Each wheel of a pool robot turns on a fixed axle that stands out from a moulded hull. Distances are from the robot's middle plane, in mm.

- Hull boss: face at 127, with a solid core 16 across and six ribs out to a radius of 18. In it sits a blind M8 insert, 12 deep.
- Wheel: two plastic bushes of 12 bore, the inner one with a flange 20 across whose face runs at 131. The hub ends at 172.
- An M5 x 12 screw with a washer 2 thick keeps the wheel on, and the wheel must stay free to turn.
- Magnets pull driven wheels toward the hull with 155 N.
- Set down on one corner, the robot puts 210 N on a wheel, centred at 166.5.
- Chlorinated and salt water; 6,000 a year.

Salt water and a bearing surface call for stainless steel 316, turned from bar.

The stud can't take the bending alone. 210 N at 39.5 mm from the boss would put some 350 MPa in its 6.2 mm thread relief. So I leave a collar of 24 mm, 4 mm thick, that clamps on the boss's core and ribs. The moment then becomes a pull of about 800 N in the stud, or 26 MPa besides the tightening. The journal beside the collar sees 45 MPa.

The collar's outer face also takes the magnets' thrust. Two flats, 21 across, turn the axle in, and they stay outside the 20 mm flange, so that the flange runs on an unbroken face.

The journal is 11.88 mm, for 0.12 mm of play in the bushes. It ends at 172.4, so the washer seats on the axle and leaves the hub 0.4 mm free. The M5 thread is 13 mm deep, and the screw uses 10.

The model, in CadQuery:

```python
"""Stub axle."""

import cadquery as cq

AXLE_D = 12
BUSH_PLAY = 0.12
BOSS_Y, COLLAR_Y, AXLE_END_Y, COLLAR_D, COLLAR_AF = 127, 131, 172.4, 24, 21  # the flats stay outside the bush's flange
STUD_L, STUD_RELIEF, AXLE_TAP_L = 11, (6.2, 2.5), 13


def turned(points):
    """A body of revolution about z through (radius, z)."""
    return cq.Workplane("XZ").polyline(points).close().revolve(360, (0, 0), (0, 1))


def make_stub_axle():
    r, tip, neck, run_out = (AXLE_D - BUSH_PLAY) / 2, BOSS_Y - STUD_L, STUD_RELIEF[0] / 2, BOSS_Y - STUD_RELIEF[1]
    axle = turned([(0, tip), (3.2, tip), (4, tip + 0.8), (4, run_out), (neck, run_out), (neck, BOSS_Y), (COLLAR_D / 2, BOSS_Y), (COLLAR_D / 2, COLLAR_Y),
                   (r, COLLAR_Y), (r, AXLE_END_Y - 0.5), (r - 0.5, AXLE_END_Y), (0, AXLE_END_Y)])
    flats = (  # spanner flats
        cq.Workplane("XY", origin=(0, 0, BOSS_Y - 1))
        .pushPoints([(0, -(COLLAR_AF + 10) / 2), (0, (COLLAR_AF + 10) / 2)])
        .rect(30, 10)
        .extrude(COLLAR_Y - BOSS_Y + 2)
    )
    end = cq.Workplane("XY", origin=(0, 0, AXLE_END_Y))
    return (
        axle.cut(flats)
        .cut(end.circle(5 / 2).extrude(-AXLE_TAP_L))
        .cut(end.circle(4.2 / 2).extrude(-(AXLE_TAP_L + 3)))
    )


result = make_stub_axle()
```
